- Carries a spray nozzle at the tip of an arm and lets an actuator tilt it.
- Datum: the tilt axis; x along the nozzle, z up toward it, mm.
- Arm: two cheeks, inner faces 44 apart. The tilt pin, 8 diameter, runs between them. Toward the crank pin the cheeks end within 17 of the tilt axis, at every tilt.
- Bushes on that pin: 10 outside, each with a flange 1 thick and 15 across toward the arm.
- Nozzle: its axis lies at z 56. A flat on its underside, 22.5 below its axis, has M4 threads at x −2 and 15.
- Crank pin at (13.8, −19.7): 37.5 long, held by an M4 screw at each end, pushed with up to 150 N.
- Tilt: 25 degrees down, 30 up.
- Nozzle, hose pull and air thrust together: about 10 N.
- Crop spray, branches.
- 240 a year.

Two cheeks joined by a seat make a channel, so one bent sheet does it. The crank pin wants 37.5 mm inside and the arm leaves 44 mm, of which the flanges take 2. That allows 2.25 mm per cheek: I use 2 mm 5052-H32, which bends well and stands the spray, and 0.25 mm of play remains on each side. The heads of the crank pin's screws stand out 2.2 mm, further than the arm's inner faces, but they swing past below its cheeks: they come no nearer to the tilt axis than 24 − 3.8 = 20.2 mm, and the cheeks end within 17 mm.

The seat lies at 56 − 22.5 = 33.5 mm above the tilt axis and runs from x −10 to 22, with two 4.5 mm holes for the nozzle's screws. The cheeks reach down past the crank pin, nearly 60 mm in all. That is deep for so narrow a channel, so it is formed over a mandrel.

The bushes' seats are reamed to 10 mm in line after bending, because holes cut in the flat would not line up well enough for a free tilt.

CAD program (CadQuery, mm):

```python
"""Nozzle cradle."""

from math import cos, radians, sin
import cadquery as cq


def polar(length, angle, start=(0, 0)):
    return (start[0] + length * cos(radians(angle)), start[1] + length * sin(radians(angle)))


CLEARANCE = {3: 3.4, 4: 4.5, 5: 5.5, 6: 6.6, 8: 8.5, 10: 11}
LIFT = 68
SPRAY_ARM_T = 2
ARM_BUSH_D = 10
CRANK_R = 24
NOZZLE_ELEVATION = 33
NOZZLE_UP = 56
CRADLE_HALF = 20.75
NOZZLE_FLAT = 22.5
NOZZLE_SCREWS = (-2, 15)
CRANK = polar(CRANK_R, LIFT - NOZZLE_ELEVATION - 90)


def through_cheeks(points, d, half):
    return cq.Workplane("XZ").pushPoints(points).circle(d / 2).extrude(half + 1, both=True)


CRADLE_TOP = NOZZLE_UP - NOZZLE_FLAT


def nozzle_cradle_sheet():
    """About the tilt axis, x along the nozzle."""
    w, (cx, cz) = CRADLE_HALF, CRANK
    cheek = [(-10, CRADLE_TOP), (22, CRADLE_TOP), (22, 20), (16, 0), (cx + 8, cz), (cx + 4, cz - 6), (cx - 5, cz - 6), (-10, -5)]
    outside = (
        cq.Workplane("XZ")
        .polyline(cheek)
        .close()
        .extrude(w, both=True)
        .edges("|X and >Z")
        .fillet(2 * SPRAY_ARM_T)
    )
    inside = (
        cq.Workplane("XY", origin=(0, 0, CRADLE_TOP - SPRAY_ARM_T))
        .rect(100, 2 * (w - SPRAY_ARM_T))
        .extrude(-100)
        .edges("|X and >Z")
        .fillet(SPRAY_ARM_T)  # The inner radius is one thickness.
    )
    return outside.cut(inside)


nozzle_holes = (
    cq.Workplane("XY", origin=(0, 0, CRADLE_TOP + 2))
    .pushPoints([(x, 0) for x in NOZZLE_SCREWS])
    .circle(CLEARANCE[4] / 2)
    .extrude(-5)
)

cradle = (
    nozzle_cradle_sheet()
    .cut(through_cheeks([(0, 0)], ARM_BUSH_D, CRADLE_HALF))
    .cut(through_cheeks([CRANK], CLEARANCE[4], CRADLE_HALF))
    .cut(nozzle_holes)
)

result = cradle
```
